The outer rings of a gripper's screw bearings are held down in an aluminium body by this part, against an estimated peak of 450 N when the gripper runs into its open stop. Taking the bearing's top face as datum, the outer ring is 16 mm outside and 13.4 mm inside, with a turning inner ring of 10.6 mm within and, between the two, a seal that lies 0.3 mm under the datum; the body has an M18 x 0.75 thread whose mouth is at 6.2 mm, and a hand wheel turns at 6.5 mm. A coupling 12 mm across turns through the middle over the full height, and its loose centre piece should stay roughly central while the motor is off; 1,500 a year, fitted from above.

Since the bearings' width varies, the part must press on them wherever they end, which a threaded ring does and a fixed step does not. It is turned from stainless 303, with nose and thread in one chucking so that the nose presses evenly. The top and its slots are milled.

The nose is 15.8 mm across and 1.2 mm long. It bears on the outer ring only, since the bore of 12.6 mm stays well clear of the inner one, and the seal, over which the nose reaches by 0.4 mm, lies 0.3 mm lower. The same bore leaves 0.3 mm round the coupling, enough for it to turn and little enough to keep its loose centre piece in place.

A height of 6.1 mm puts the top 0.1 mm under the thread's mouth and 0.4 mm under the wheel, with 4.9 mm left for the thread. No head can stand up there, so two slots, 2 mm wide and 1 mm deep, take a key. The ring is only drawn snug, so medium thread locker, kept off the bearings, holds its thread against the knocks of the open stop.

The part in CadQuery (millimetres):

```python
"""Retainer. A threaded ring, driven by its two slots. Its bore keeps the coupling's cross in the middle until the motor is on."""

import cadquery as cq

EDGE = 0.3  # broken edges
THRUST = (8, 16, 5)  # 688; full grip is a fifth of its static rating of 590 N
RETAINER_M, RETAINER_PITCH, RETAINER_H, RETAINER_BORE = 18, 0.75, 6.1, 12.6
RETAINER_NOSE, RETAINER_SLOT = (THRUST[1] - 0.2, 1.2), (2, 1)  # diameter, length; width, depth

nose = cq.Workplane("XY").circle(RETAINER_NOSE[0] / 2).extrude(RETAINER_H)

ring = (
    cq.Workplane("XY", origin=(0, 0, RETAINER_NOSE[1]))
    .circle(RETAINER_M / 2)
    .extrude(RETAINER_H - RETAINER_NOSE[1])
    .edges("%CIRCLE")
    .chamfer(0.6 * RETAINER_PITCH)
    .union(nose)
    .faces(">Z")
    .workplane(origin=(0, 0, 0))
    .cskHole(RETAINER_BORE, RETAINER_BORE + 2 * EDGE, 90)
    .faces(">Z")
    .workplane(origin=(0, 0, 0))
    .rect(RETAINER_M + 1, RETAINER_SLOT[0])
    .cutBlind(-RETAINER_SLOT[1])
)

result = ring
```
